A user reaming a tyre cannot see how deep the reamer is. Design the feeler that touches the tread when the point is through. Datum: reamer axis; x forward from the housing's face.

The reamer is 5.9 mm across and its point stands at x 67.2. Contact should come at 14 to 15 mm depth, after which the feeler must give way by 4.4 mm. The reamer's holder is 18 mm across and comes out to x 26. A plug tube of 7.2 mm lies 28 mm to the near side.

The feeler slides in a guide 5.7 mm wide, centred 13.4 mm to the near side, from 9 to 12 mm above the axis, with its front at x 13.9. A chamber 9 mm wide lies behind it, from x 1 to 7. A spring 2.5 mm across starts at x 1 and pushes forward with under 1 N.

It should go in from the front without tools. 25 a year, in rubber dust.

A single pin could drop into a tread groove and read wrong, so the feeler ends in an arc round the reamer. Its radius is 17 mm, clear of both the holder and the tube. It sweeps 128° from below the reamer up the near side. Its front is at x 52.7, so it touches at 14.5 mm depth.

The force is tiny, so the arc is only 1.4 mm thick, on a 2.6 mm stem. Printed PA12 gives arc, stem and snap in one piece and bends if knocked.

The root is a fork 5.3 mm wide with two 0.8 mm prongs. Barbs of 0.6 mm spring out in the chamber and hold the feeler in. Going through the guide, each prong bends 0.4 mm over 7.5 mm: 1.5 x 0.8 x 0.4 / 7.5² = 0.9% strain, which nylon takes. The spring sits between the prongs and pushes on the crotch. It sets their thickness: on the way in their tips, 1.6 mm beyond the barbs' peaks, each bend 0.53 mm. Between 1 mm prongs the gap of 3.3 mm would close to 3.3 - 2 x 0.53 = 2.2 mm and pinch the 2.5 mm spring; between 0.8 mm prongs it is 3.7 mm and closes to 3.7 - 2 x 0.53 = 2.6 mm, which clears it.

The part in CadQuery (millimetres):

```python
"""Depth arc. A nylon feeler that meets the tread when the reamer is through. It is drawn about the reamer's axis; x counts from the housing's rear, so the brief's x 0 is 217 here."""

import math

import cadquery as cq

ARC_WIRE, ARC_R, ARC_X = 1.4, 17, 269
ARC_SWEEP = 128  # from straight below the reamer up the near side
ARC_STEM = (-ARC_R * math.sin(math.radians(ARC_SWEEP)), -ARC_R * math.cos(math.radians(ARC_SWEEP)))  # y, z
ARC_STEM_D, ARC_TRAVEL = 2.6, 4.4  # the stem's thickness, and how far it slides back against its spring
FORK_X, FORK_W, PRONG_T, CROTCH_X = (222.4, 236), 5.3, 0.8, 231.5  # its barbed root; thicker prongs would pinch the spring on the way in
BARB, BARB_L = 0.6, 1.6
CHAMBER_X = (FORK_X[0] - ARC_TRAVEL, FORK_X[0] + BARB_L)

half = FORK_W / 2
arc = (
    cq.Workplane("XZ", origin=(ARC_X, 0, -ARC_R))
    .circle(ARC_WIRE / 2)
    .revolve(ARC_SWEEP, (0, ARC_R), (-1, ARC_R))
)
stem = (
    cq.Workplane("YZ", origin=(FORK_X[1], *ARC_STEM))
    .circle(ARC_STEM_D / 2)
    .extrude(ARC_X + ARC_WIRE / 2 - FORK_X[1])
)
prong = [
    (FORK_X[1], half), (CHAMBER_X[1], half), (CHAMBER_X[1], half + BARB), (FORK_X[0], half),
    (FORK_X[0], half - PRONG_T), (CROTCH_X, half - PRONG_T),
]
fork = (
    cq.Workplane("XY", origin=(0, *ARC_STEM))
    .polyline(prong + [(x, -y) for x, y in prong[::-1]])
    .close()
    .extrude(ARC_STEM_D / 2, both=True)
)

result = arc.union(stem).union(fork)
```
